The wrist links of our robot arm meet end to end at round seams. Each seam is held by a two-part clamp, and this job is one part of it. Both parts should be the same piece, to be put on from the side with ordinary tools.

With the seam's plane as datum, each link ends in a rim 60 mm across. The rim is straight for 2.2 mm, then falls at 30° to the seam's plane to a neck of 53 mm. Pilots and dowels in the links centre them and carry torque. The clamp must keep the faces shut under 35 Nm of bending.

Room is tightest where the nearest housing stands 7.2 mm from the seam on one side, and a ring of about 77 mm bore turns round the clamp. Dust and some splashes get there. With four seams an arm, we use 32,000 pieces a year.

At 32,000 a year and with a curved groove, this is a die casting in A380, drilled and tapped afterwards.

The groove has the rims' 30° flanks but is 0.6 mm deeper than the rims and stays 0.5 mm off their necks, so only the flanks touch. Pulling the halves together wedges the links shut. Bending of 35 Nm needs 4 × 35 / 0.06 = 2.3 kN. Two M3 screws at 1.5 kN each give about 5.9 kN at a friction of 0.15. The halves stay 1 mm apart, so all the pull reaches the rims.

One lug has a clear hole and the other a thread, so two equal pieces make a clamp when one is turned round. The clear lug is 6 mm thick, and an M3 × 12 screw then has 5 mm in the thread.

A width of 12 mm leaves 1.2 mm to the housing. The lugs reach 37.6 mm from the axis at most, inside the turning ring.

The part in build123d (millimetres):

```python
"""Small clamp half."""

from math import cos, hypot, pi, radians, sin, tan
from types import SimpleNamespace as Sizes
from build123d import *

SHOULDER_HEIGHT = 162.5
UPPER_ARM = 425
FOREARM = 392.2
UPPER_PLANE = 138  # sideways from the base axis
FORE_PLANE = 7
WRIST_PLANE = 133.3
WRIST_LINK = 99.7
TOOL_LINK = 99.6
UPPER_ANGLE = 58.5  # above level
FORE_ANGLE = -21
WRIST_ANGLE = 8
TOOL_LEAN = 8
LARGE = Sizes(
    name="Large", r=58, front=-61, rear=54, top=70, cap_rim=13, out=-70, port=68,
    rim_d=98, neck_d=88, rim_tip=3, port_d=76, pilot=3, dowel_d=4, dowel_r=41.5,
    clamp_w=16, clamp_d=110, clamp_m=4, clamp_screw_r=54, clamp_lug=12, clamp_grip=8, clamp_screw=16,
    seal_d=108, seal_w=4, web=(-68.5, -59), out_m=6, out_n=8, out_r=25, out_screw=16, out_pilot_d=24,
    gear_d=106, gear=(-52, -36, -30, -18), race_d=80, spline_d=84, cup_d=63, cup_length=32, cup_boss_d=40, cam_w=10, gear_m=4, gear_n=12, gear_r=48.5, gear_screw=30,
    bulkhead=(-17, -13), hub_d=45, shaft_seal=(32, 4), bearing=(25, 37, 7), race_split=29, bearing_z=(-12, 15),
    stator_d=85, stack=(-4, 14), heads=(56, 80, 4), rotor_d=52, rotor_seat_d=27, sleeve_wall=3.5, plate=(20.5, 24.5),
    shaft_bore=16.6, tube_d=15.875, tube_bore=9.4, tube_seat_d=14, guide=(8.6, 6), lead_slot=16, window=(28, -8, 34), post_r=48.5, pin_r=46.3, coil_r=46, coil_hole_d=2.4, star_r=43.5, star_arm=8.5,
    encoder_d=34.5, board_r=52.5, notch=(45, 28), cap_post=6, cap_bore=110, cap_seal=109, bundle=3.4, grip=2.8, tie_w=8, tab_r=46.5, star_seat_d=20, clutch_d=28,
    band_d=113, slide_r=62, cord_d=4, cam_d=22, cam_flat=0.8, nose_seal=(20, 28, 4), ring_seat_d=19, tube_thread=(12, 0.75), nut_af=15, poles=1.5,
)
SMALL = Sizes(
    name="Small", r=37.5, front=-45.5, rear=37, top=56, cap_rim=10, out=-52.7, port=47,
    rim_d=60, neck_d=53, rim_tip=2.2, port_d=44, pilot=2.5, dowel_d=3, dowel_r=24.6,
    clamp_w=12, clamp_d=69, clamp_m=3, clamp_screw_r=33.4, clamp_lug=9, clamp_grip=6, clamp_screw=12,
    seal_d=70, seal_w=3, web=(-51, -45), out_m=3, out_n=8, out_r=15, out_screw=10, out_pilot_d=16,
    gear_d=68, gear=(-39, -28, -24, -16), race_d=48, spline_d=50, cup_d=36, cup_length=23, cup_boss_d=23, cam_w=7, gear_m=3, gear_n=8, gear_r=30.5, gear_screw=20,
    bulkhead=(-15, -12), hub_d=31, shaft_seal=(23, 3), bearing=(17, 26, 5), race_split=20.1, bearing_z=(-11.5, 5.2),
    stator_d=50, stack=(-5.5, 4.5), heads=(33, 45, 3), rotor_d=30, rotor_seat_d=18.5, sleeve_wall=3, plate=(10, 13),
    shaft_bore=11.7, tube_d=11.112, tube_bore=5.7, tube_seat_d=9.5, guide=(5, 5), lead_slot=9, window=(18, -7, 18), post_r=29.5, pin_r=28.8, coil_r=27.3, coil_hole_d=2.2, star_r=25, star_arm=5.5,
    encoder_d=30, board_r=33.5, notch=(27.5, 20), cap_post=6, cap_bore=69.6, cap_seal=69, bundle=2.1, grip=1.8, tie_w=5, tab_r=27.5, star_seat_d=15, clutch_d=22,
    band_d=73, slide_r=40, cord_d=3, cam_d=15, cam_flat=0.4, nose_seal=(14, 20, 3), ring_seat_d=14, tube_thread=(8, 0.5), nut_af=10, poles=1.28,
)
DRAFT = 1  # degrees
REAR_WALL = 2.2
FLANK = 30  # of the V-rims
CLAMP_GAP = 1
STAR_T = 1.21
THRUST_T = 0.91
LINING_T = 0.5
CLUTCH_SPRING_W = 1.8
PIN_STROKE = 3
BOARD_T, BRACKET_T = 1.6, 1.21
BOARD_POST = 13
BRACKET_POST = 12
MOTOR_RING_W, OUTPUT_RING_W, RING_NUT_W = 2, 3, 2
POLE_PAIRS, TRACK_GAP = 32, 3.6  # of a ring's master track; from it inward to the nonius track
READER_GAP = 1.3  # from a magnet ring to the board: 0.9 of reader and 0.4 of air
MOTOR_SHIM, OUTPUT_SHIM = 0.6, 1  # under the magnet rings; chosen for each joint, within 0.5 and 0.8 of these
GUIDE = Sizes(head=4, spigot=4, rim=1.2, press=0.1, limits=(-0.04, 0.07))  # the bell mouth of a cable tube; its spigot is tight at both limits
SLIDE = Sizes(wall=1.4, collar=8, skirt=12, lip=0.7, bead=0.5, groove_w=2, slit=3.4, slit_lean=3)  # the suit's slide ring
CAP_FIT = 0.3
SEAL_GLAND = 1.2
WRIST_EXTENSION = WRIST_PLANE - FORE_PLANE - WRIST_LINK
PITCH = {2: 0.4, 3: 0.5, 4: 0.7, 6: 1.0}
CLEAR = {2: 2.4, 3: 3.4, 4: 4.5, 6: 6.6}
HEAD_D = {2: 3.8, 3: 5.5, 4: 7, 6: 10}
for j in (LARGE, SMALL):
    j.preload_d = (j.shaft_seal[0] - 1, j.bearing[1] - 0.3)
    j.preload_z = j.bearing_z[1] + j.bearing[2]
    j.star_z = j.plate[1] + PIN_STROKE + 0.5
    j.lining_z = (j.star_z - LINING_T, j.star_z + STAR_T)
    j.spring_z = j.lining_z[0] - THRUST_T - CLUTCH_SPRING_W
    j.thrust_z = (j.spring_z - THRUST_T, j.lining_z[0] - THRUST_T, j.lining_z[1] + LINING_T)
    j.clip_z = j.thrust_z[2] + THRUST_T
    j.fence_z = j.star_z + STAR_T + 2
    j.board_z = j.plate[1] + BOARD_POST
    j.bracket_z = j.board_z + BOARD_T + BRACKET_POST
    j.cap_z = j.bracket_z + BRACKET_T + j.cap_post
    j.rear_r = j.r - j.rear * tan(radians(DRAFT))
    j.ring_z = j.board_z + BOARD_T + READER_GAP
    j.shim_z = (j.board_z - READER_GAP - MOTOR_RING_W - MOTOR_SHIM, j.ring_z - OUTPUT_SHIM)
    j.tube_top = j.ring_z + OUTPUT_RING_W + RING_NUT_W + 1.3
    j.reader_r = POLE_PAIRS * j.poles / pi - TRACK_GAP / 2
    j.cam_z = (j.gear[3] - 1 - j.cam_w, j.gear[3] - 1)
    j.nose_z = j.gear[1] + 2 - j.nose_seal[2]
    j.band_z = -j.rim_d / 2 - 2
    j.gland_d = j.cap_bore - CAP_FIT + 2 * SEAL_GLAND
    j.tube_seat_z = (j.web[0] + GUIDE.spigot + 0.5, j.nose_z - 2.5)
    j.gap_r = (j.stator_d / 2 + j.sleeve_wall + j.rear_r - REAR_WALL) / 2 - 0.3  # the wires' way, between stator sleeve and barrel
LARGE.clip, SMALL.clip = (19, 1.2), (14.3, 1)  # DIN 471: groove and thickness
LARGE.clip_back, SMALL.clip_back = 2.6, 2.2
LARGE.sockets = {"port": (30, -13, 180), "motor": (13.35, 29, 270), "tube": (-16, -28, 240), "brake": (-37, 18, 65), "wrist": (4, -35, 0), "heat": (35, 9.5, 90)}
SMALL.sockets = {"port": (18.5, -9, 90), "motor": (18.5, 8, 90), "tube": (-10.5, -18, 150), "brake": (-16.5, 9, 60)}
ELBOW_FACE = -(UPPER_PLANE - FORE_PLANE + LARGE.out)
TOOL_D = 75
SUIT_GAP = 0.2
HEM_TAPE = Sizes(w=6, t=1)
LARGE.hem_r, SMALL.hem_r, CUFF_R = (r + SUIT_GAP + HEM_TAPE.t for r in (LARGE.slide_r, SMALL.slide_r, TOOL_D / 2))
for j in (LARGE, SMALL):
    j.collar_d = j.band_d + 2 * SLIDE.wall
    j.mouth_r = j.collar_d / 2 + j.cord_d + SUIT_GAP


def slope(length, angle=DRAFT):
    return abs(length) * tan(radians(angle))


def corners(points):
    """A closed outline in which a third number chamfers that corner; a negative one is left for outline() to round."""
    out = []
    for before, p, after in zip(points[-1:] + points[:-1], points, points[1:] + points[:1]):
        if len(p) > 2 and p[2] > 0:
            out += [tuple(p[i] + (q[i] - p[i]) * p[2] / hypot(q[0] - p[0], q[1] - p[1]) for i in (0, 1)) for q in (before, after)]
        else:
            out.append(tuple(p[:2]))
    return out


def outline(points, plane=Plane.XZ):
    flat = corners(points)
    turn = sum(a[0] * b[1] - a[1] * b[0] for a, b in zip(flat, flat[1:] + flat[:1]))
    with BuildSketch(plane) as sketch:
        Polygon(*(flat if turn > 0 else flat[::-1]), align=None)
        for p in points:
            if len(p) > 2 and p[2] < 0:
                fillet(sketch.vertices().sort_by_distance((p[0], p[1], 0))[0], -p[2])
    return sketch.sketch


def turned(points):
    with BuildPart() as piece:
        revolve(outline(points), Axis.Z)
    return piece.part


def plain(at, along, d, depth, sink=0):
    return Sizes(kind="plain", at=Vector(at), along=Vector(along), d=d, depth=depth, drill=d, drill_depth=depth, sink=sink)


def tapped(at, along, m, depth, pitch=None):
    pitch = pitch or PITCH[m]
    return Sizes(kind="tapped", at=Vector(at), along=Vector(along), d=m, depth=depth, drill=m - pitch, drill_depth=depth + 2 * pitch, pitch=pitch, sink=0)


def drill(holes):
    """Cuts holes, each with its drill's point, into the part being built."""
    for h in holes:
        mouth = [(h.sink / 2, -0.5), (h.sink / 2, 0), (h.d / 2, (h.sink - h.d) / 2)] if h.sink else [(h.d / 2, -0.5)]
        step = [(h.drill / 2, h.depth), (h.drill / 2, h.drill_depth)] if h.drill < h.d else []
        bit = turned([(0, -0.5), *mouth, (h.d / 2, h.depth), *step, (0, h.drill_depth + 0.3 * h.drill)])
        add(Plane(h.at, z_dir=h.along).location * bit, mode=Mode.SUBTRACT)


def port_frame(j):
    return Plane((j.port, 0, 0), x_dir=(0, 0, 1), z_dir=(1, 0, 0)).location


def clamp_casting(j):
    """Half a V-clamp about Z, on the +Y side, with a lug at each end."""
    bore, root, half, foot = j.neck_d / 2 + 0.5, j.rim_d / 2 + 0.6, j.clamp_w / 2, CLAMP_GAP / 2
    flank = lambda r: j.rim_tip + (j.rim_d / 2 - r) * tan(radians(FLANK))
    end = j.clamp_screw_r + j.clamp_m + 0.6
    with BuildPart() as piece:
        Cylinder(j.clamp_d / 2, j.clamp_w + 2)
        extrude(outline([(-end, foot), (end, foot), (end - 0.4, foot + j.clamp_grip), (0, foot + j.clamp_grip), (0, foot + j.clamp_lug), (0.3 - end, foot + j.clamp_lug, -1.5)], Plane.XY), amount=half + 1, both=True)
        extrude(outline([(foot, -half), (foot, half), (j.r, half - slope(j.r, 0.7)), (j.r, slope(j.r, 0.7) - half)], Plane.YZ), amount=j.r + 5, both=True, mode=Mode.INTERSECT)
        revolve(outline([(0, -half - 2), (bore, -half - 2), (bore, -flank(bore)), (root, -flank(root)), (root, flank(root)), (bore, flank(bore)), (bore, half + 2), (0, half + 2)]), Axis.Z, mode=Mode.SUBTRACT)
        # Room for the screw's head
        with Locations(Plane((j.clamp_screw_r, foot + j.clamp_grip, 0), z_dir=(0, 1, 0))):
            Cone(HEAD_D[j.clamp_m] / 2 + 0.2, HEAD_D[j.clamp_m] / 2 + 1, 30, align=(Align.CENTER, Align.CENTER, Align.MIN), mode=Mode.SUBTRACT)
    return piece.part


def clamp_holes(j):
    return [plain((j.clamp_screw_r, CLAMP_GAP / 2, 0), (0, 1, 0), CLEAR[j.clamp_m], j.clamp_grip + 0.5), tapped((-j.clamp_screw_r, CLAMP_GAP / 2, 0), (0, 1, 0), j.clamp_m, j.clamp_screw - j.clamp_grip + 0.1)]


def frame(origin, x, z):
    return Plane(origin, x_dir=x, z_dir=z).location


def rising(angle):
    return Vector(cos(radians(angle)), 0, sin(radians(angle)))


AWAY, UP = Vector(0, 1, 0), Vector(0, 0, 1)
UPPER_WAY, FORE_WAY, WRIST_WAY = rising(UPPER_ANGLE), rising(FORE_ANGLE), rising(WRIST_ANGLE)
TOOL_BACK = rising(WRIST_ANGLE + 90) * cos(radians(TOOL_LEAN)) - AWAY * sin(radians(TOOL_LEAN))
SHOULDER_AT = Vector(0, -UPPER_PLANE, SHOULDER_HEIGHT)
ELBOW_AT = SHOULDER_AT + UPPER_WAY * UPPER_ARM
FORE_AT = ELBOW_AT + AWAY * (UPPER_PLANE - FORE_PLANE)
WRIST_1_AT = FORE_AT + FORE_WAY * FOREARM
WRIST_2_AT = WRIST_1_AT - AWAY * (WRIST_PLANE - FORE_PLANE)
WRIST_3_AT = WRIST_2_AT + WRIST_WAY * WRIST_LINK
J1 = frame(UP * SHOULDER_HEIGHT, -AWAY, UP)
J2 = frame(SHOULDER_AT, UPPER_WAY, -AWAY)
J3 = frame(ELBOW_AT, -UPPER_WAY, -AWAY)
J4 = frame(WRIST_1_AT, -FORE_WAY, AWAY)
J5 = frame(WRIST_2_AT, AWAY, -WRIST_WAY)
J6 = frame(WRIST_3_AT, -WRIST_WAY, TOOL_BACK)
ELBOW = frame(FORE_AT, FORE_WAY, AWAY)
FLIP = Rot(180, 0, 0)


def lift(z):
    return Pos(0, 0, z)


TOOL = J6 * Rot(0, 0, -90) * lift(-TOOL_LINK)
LARGE.joints, SMALL.joints = (J1, J2, J3), (J4, J5, J6)
LARGE.ports, SMALL.ports = ([place * port_frame(j) for place in j.joints] for j in (LARGE, SMALL))
LARGE.outputs = (J1, LARGE.ports[0] * lift(-LARGE.out), ELBOW * lift(ELBOW_FACE) * FLIP * Rot(0, 0, 90) * lift(-LARGE.out))
SMALL.outputs = (SMALL.ports[1] * lift(WRIST_EXTENSION - SMALL.out), SMALL.ports[2] * lift(-SMALL.out), TOOL * lift(TOOL_LINK))
LARGE.seams = (J1 * lift(LARGE.out), *LARGE.ports, LARGE.outputs[2] * lift(LARGE.out))
SMALL.seams = (*SMALL.ports, SMALL.outputs[2] * lift(SMALL.out))
j = SMALL

with BuildPart() as piece:
    add(clamp_casting(j))
    drill(clamp_holes(j))

result = piece.part
```
